An air cylinder lies above a lock bolt and parallel to it. Design the link by which its rod pulls the bolt out. Distances run outward from the end of the bolt's stem, when locked.

- The stem is 10 mm across, with an M4 thread in its end.
- The rod, 31 mm above, is 8 mm across, ends at -9.5 mm and also has an M4 thread.
- It moves in a 12 mm hole through a wall from -14 to -4 mm.
- Below, a cap's face is at -1 mm. Its screw heads reach +3 mm and leave 15 mm of width free about the stem.
- The stroke is 15 mm, outward. A cover panel crosses the stem's axis at 23.6 mm, leaning 11.25 degrees across the link's width.
- The pull reaches 105 N.
- The link must come off from the panel's side.
- We build 200 a year.

The two ends to be joined are 31 mm apart sideways and 9.5 mm apart in depth. A flat bar with a boss at one end does that. I mill it from S235 and blacken it.

The boss is 10 mm across and 9.5 mm high. It reaches into the wall's hole to meet the rod, with 1 mm of room. The bar is 14 mm wide, so it passes between the cap's screw heads.

It is 5 mm thick. If one end takes the whole offset moment, that is 105 x 31 = 3.3 N m. Counting only the 5 mm of width outside the countersink, the stress is 3,255 x 6 / (5 x 5²) = 156 N/mm², below S235's yield.

Each end has a 4.5 mm hole, countersunk for an M4 screw from the panel's side. At full stroke the outer face stands at 20 mm, and a normal 4 mm screw head would touch the panel.

The model, in CadQuery:

```python
"""Lock link."""

import cadquery as cq

CLEAR = {2.5: 2.9, 3: 3.4, 4: 4.5, 5: 5.5, 6: 6.6, 8: 9, 10: 11}
WHEEL_R = 122
WHEEL_Z = 46
WHEEL_T = 12
BOLT_Z = WHEEL_Z + WHEEL_T / 2
GUIDE_IN = WHEEL_R + 2
GUIDE_L = 35
GUIDE_WALL = 10
GUIDE_CAP_T = 3
CYL_Z = 83
CYL_OUT = 4.5
CYL_FACE = GUIDE_IN + GUIDE_L - GUIDE_WALL
LINK_R, LINK_T, LINK_W, LINK_BOSS_D, LINK_SINK = GUIDE_IN + GUIDE_L + GUIDE_CAP_T + 1, 5, 14, 10, 9
LINK_SPAN = CYL_Z - BOLT_Z
LINK_BOSS_H = LINK_R - CYL_FACE - CYL_OUT

boss = (
    cq.Workplane("XY")
    .center(LINK_SPAN, 0)
    .circle(LINK_BOSS_D / 2)
    .extrude(-LINK_BOSS_H)
)

link = (
    cq.Workplane("XY")
    .center(LINK_SPAN / 2, 0)
    .slot2D(LINK_SPAN + LINK_W, LINK_W)
    .extrude(LINK_T)
    .union(boss)
    .faces(">Z")
    .workplane(origin=(0, 0, LINK_T))
    .pushPoints([(0, 0), (LINK_SPAN, 0)])
    .cskHole(CLEAR[4], LINK_SINK, 90)
)

result = link
```
